On a training robot the gripper sits tilted, so that it points down while the wrist is only half bent. This part links the robot's tool adapter to the gripper. Origin: centre of the adapter's face, z away from the robot.
- Adapter: 70 mm across, with a flat face of 64 mm inside its chamfer; centring spigot 20 x 3 mm; M5 threads at (±15, 0); 5 mm dowel hole at (0, -16).
- Gripper: its back leans 36° towards +x and passes through (-6, 0, 51). Centred on that point, it is 58 mm long across the tilt and 28 mm wide. Two M4 threads lie 24 mm apart across the tilt, 4 mm up the slope from that point.
- The gripper comes off for service without disturbing the adapter.
- Load: 1 kg of gripper and part at up to 3 g, about 75 mm from the slope.
- Users clip hoses to its side.
- 1,500 a year.

At 30 N and 75 mm the slope carries only 2.2 N m, so access to the screws shapes this part. It is milled to 46 x 46 mm from 50 mm square bar in 6061-T6, and black anodised. With its corners rounded, that section stays within the adapter's face.

Two M5 bolts go down 10 mm wells from the slope to seats at z = 25, and are tightened before the gripper goes on. The gripper's M4 screws come from behind: 9 mm pockets break out of the rear face and leave 8 mm of metal under the slope. The gripper can then be removed with the block in place.

A 20 mm recess, 3.5 mm deep, takes the spigot, and a 5 mm dowel fixes the angle. The slope and its holes are cut with the block on an angle plate. The upper rear corner is cut flush with the gripper. Three M3 threads and one M4 in the side take hose clips.

The part in FreeCAD (millimetres):

```python
"""Angle block."""

import FreeCAD as App
import Part
from FreeCAD import Vector

X, Y, Z = Vector(1, 0, 0), Vector(0, 1, 0), Vector(0, 0, 1)
STOCK = 1.5
LEAD_IN = 0.5
PITCH = {2: 0.4, 2.5: 0.45, 3: 0.5, 4: 0.7, 5: 0.8, 6: 1, 8: 1.25, 10: 1.5}
CLEARANCE = {2.5: 2.9, 3: 3.4, 4: 4.5, 5: 5.5, 6: 6.6, 8: 9}
FLANGE_RECESS_D = 20
FLANGE_PIN = 5
ADAPTER_SPIGOT = 3
BLOCK_X, BLOCK_W, BLOCK_L, BLOCK_CORNERS = (-22, 24), 46, 60, (16, 6)
BLOCK_SEAT, BLOCK_ANGLE, BLOCK_FLOOR, BLOCK_BOLTS, BLOCK_PIN = (-6, 0, 51), 36, 25, [(15, 0), (-15, 0)], (0, -16)
BLOCK_SCREWS, BLOCK_CLIP_SCREW = [(-2, 34), (6, 27), (11.5, 32.5)], (0, 12)
GRIPPER = (66, 28, 43)
GRIPPER_SCREWS = [(12, 4), (-12, 4)]
GRIPPER_GRIP = 8


def drill_depth(kind, d, depth):
    """How deep the drill's full diameter goes."""
    return depth + {"tap": 1.5 * PITCH[d] + 0.25, "ream": 1}[kind]


def drill_size(kind, d):
    return round(d - {"tap": PITCH[d], "ream": 0.2}[kind], 2)


def removed(kind, at, out, d, depth):
    """The metal that a feature takes away."""
    if kind == "pocket":
        return Part.makeCylinder(d / 2, depth, at, out)
    if kind == "seat":
        bore = Part.makeCylinder(d / 2, depth, at, out)
        lead_in = Part.makeCone(d / 2, d / 2 + LEAD_IN, LEAD_IN, at + out * (depth - LEAD_IN), out)
        return bore.fuse(lead_in)
    hole = Part.makeCylinder(d / 2, depth + STOCK, at + out * STOCK, -out)
    if kind == "drill":
        return hole
    small, deep = drill_size(kind, d), drill_depth(kind, d, depth)
    drill = Part.makeCylinder(small / 2, deep, at, -out)
    point = Part.makeCone(small / 2, 0, 0.3 * small, at - out * deep, -out)
    return hole.fuse([drill, point])


GRIPPER_AT = App.Placement(Vector(*BLOCK_SEAT), App.Rotation(Y, BLOCK_ANGLE) * App.Rotation(Z, 90))
GRIPPER_OUT = GRIPPER_AT.Rotation.multVec(Z)


def angle_block_cuts():
    cuts = [removed("seat", Z * (ADAPTER_SPIGOT + 0.5), -Z, FLANGE_RECESS_D, ADAPTER_SPIGOT + 0.5)]
    for x, y in BLOCK_BOLTS:
        cuts.append(removed("drill", Vector(x, y, 0), -Z, CLEARANCE[5], BLOCK_FLOOR + 1))
    cuts.append(removed("ream", Vector(*BLOCK_PIN, 0), -Z, FLANGE_PIN, 6))
    for x, y in BLOCK_BOLTS:
        cuts.append(removed("pocket", Vector(x, y, BLOCK_FLOOR), Z, 10, BLOCK_L - BLOCK_FLOOR))
    for x, y in GRIPPER_SCREWS:
        cuts.append(removed("drill", GRIPPER_AT.multVec(Vector(x, y, 0)), GRIPPER_OUT, CLEARANCE[4], GRIPPER_GRIP + 0.5))
        cuts.append(removed("pocket", GRIPPER_AT.multVec(Vector(x, y, -GRIPPER_GRIP)), -GRIPPER_OUT, 9, 24))
    # threads for hose clips, in the side
    for x, z in BLOCK_SCREWS:
        cuts.append(removed("tap", Vector(x, BLOCK_W / 2, z), Y, 3, 5))
    x, z = BLOCK_CLIP_SCREW
    cuts.append(removed("tap", Vector(x, BLOCK_W / 2, z), Y, 4, 7.5))
    return cuts


angle = Part.makeBox(BLOCK_X[1] - BLOCK_X[0], BLOCK_W, BLOCK_L, Vector(BLOCK_X[0], -BLOCK_W / 2, 0))
for end, radius in zip(BLOCK_X, BLOCK_CORNERS):
    corners = [e for e in angle.Edges if abs(e.Length - BLOCK_L) < 1e-4 and abs(e.CenterOfMass.x - end) < 1e-4]
    angle = angle.makeFillet(radius, corners)

# flush with the gripper's upper side
below_gripper = Part.makeBox(200, 200, 200, Vector(-100, GRIPPER[1] / 2 - 200, -200))
below_gripper.Placement = GRIPPER_AT
angle = angle.common(below_gripper)

for cut in angle_block_cuts():
    angle = angle.cut(cut)

result = angle.removeSplitter()
Part.show(result)
```
